- Closes the top of a rolling storage cabinet and carries a separate printer on four feet.
- Datum: left front corner in plan, x right, y back. The cabinet is 1,050 x 840 mm, with its right front corner cut off from (900, 0) to (1,050, 50).
- A 1.5 mm front cover stands before the front edge from x 0 to 312 and ends flush with the top.
- The printer's feet are 56 mm across, at x 52 and 955, y 60 and 780. Each fits over a locating pin, 10 mm in diameter and 15 mm high, that stands on this part.
- Below lie 30 mm wide frame tubes: along x at y 66.5, 780 and 823.5, along y at x 16.5 and 1,033.5. The skins' upper edges are level with them.
- Load: 400 kg x 9.81 / 4 = 980 N a foot.
- Coolant leaking from the printer drips onto it near (60, 740). The tools below must stay dry.
- 60 a year, indoors.

The feet stand over frame tubes, so this part only has to pass their load on and keep the cabinet closed. I make it a flat laser-cut sheet of 1.5 mm DC01, powder coated after welding.

The rear feet are centred on their tube. The centres of the front feet lie 8.5 mm behind their tube's front edge. The 980 N therefore goes straight into steel tube, and the sheet needs no ribs or thicker pads.

It has no holes. The locating pins can be welded on from above, and a coolant leak shows on the surface instead of dripping straight through onto the tools. But the sheet is flat and has no rim, so on the bare sheet a leak at (60, 740) can run the 60 mm to the left edge and creep into the seam between sheet and skin, or run down the skin and in through the 1 mm gap round the cupboard doors. I therefore have an unbroken bead of silicone sealant, 5 mm high and 5 mm wide, laid on top of the sheet all round, with its middle 5 mm inside the edge. It goes on after coating and cures before the printer is set down. The front right foot comes nearest to the edge, 11.5 mm from the bevel, and so clears the bead by 4 mm. The printer's coolant, at most 0.5 l, would stand only 0.6 mm deep if it spread over the 0.85 m² within.

The outline follows the cabinet's plan with its bevel, and lies on the upper edges of the skins, so no folded rim is needed. From x 0 to 312 the front edge steps back 1.5 mm, which leaves room for the front cover to end flush with the top.

CAD program (OpenSCAD, mm):

```openscad
// Cabinet top.

$fn = 96;

W = 1050;
D = 840;
BEVEL_X = 900;
BEVEL_Y = 50;
COLUMN_W = 312;
T = 1.5;

// After coating, a bead of sealant 5 high and 5 wide goes on top all round,
// its middle 5 inside the edge; it is not drawn.
module top() {
    linear_extrude(height = T)
        polygon([
            [0, T],
            [COLUMN_W, T],
            [COLUMN_W, 0],
            [BEVEL_X, 0],
            [W, BEVEL_Y],
            [W, D],
            [0, D]
        ]);
}

top();
```
